We need the piece that lets a welded track be bolted to its legs on site. It sits on the rear wall of the track's upper beam, a steel tube 140 mm high, and meets a flat flange on the leg.

Take the middle of the leg's bolt pattern as datum. The pattern is four M12 threads at ±72 mm across and ±118 mm up. The beam's centre line runs 20 mm above the datum. Bolts go in from the track's side.

At worst one joint carries 6.5 kN downward and a tipping moment of 600 N m, which pulls on the upper or the lower bolts. It stands indoors in an oily press shop. Three go in each machine, 180 a year.

The beam covers the band from 50 mm below the datum to 90 mm above it. The bolts at ±118 mm therefore clear it by 28 mm above and 68 mm below, enough for an M12 head and washer.

A plain plate does the job, laser-cut from 10 mm S235, which welds to the beam without trouble. It measures 180 × 280 mm, which leaves 18 mm beside the bolt centres and 22 mm beyond them. The corners have a 6 mm radius.

The lower bolts set the thickness. 600 N m over 236 mm is 2.54 kN on the pair, and 68 mm from the beam this bends the plate with 173 N m. Across 180 × 10 mm that is 58 MPa.

The holes are 13.5 mm, so the bolts still enter after the frames have moved in welding.

The model, in CadQuery:

```python
"""Track flange."""

import cadquery as cq


def both(*values):
    """Each value on both sides of the middle."""
    return sorted(side * value for value in values for side in (-1, 1))


def grid(us, vs):
    return [(u, v) for u in us for v in vs]


CLEAR = {3: 3.4, 4: 4.5, 5: 5.5, 6: 6.6, 8: 9, 10: 11, 12: 13.5, 16: 17.5}
FLANGE_W = 180
FLANGE_H = 280
FLANGE_HOLES = grid(both(72), both(118))
TRACK_FLANGE_T = 10

result = (
    cq.Workplane("XY")
    .rect(FLANGE_W, FLANGE_H)
    .extrude(TRACK_FLANGE_T)
    .edges("|Z")
    .fillet(6)
    .faces(">Z")
    .workplane(origin=(0, 0, TRACK_FLANGE_T))
    .pushPoints(FLANGE_HOLES)
    .hole(CLEAR[12])
)
```
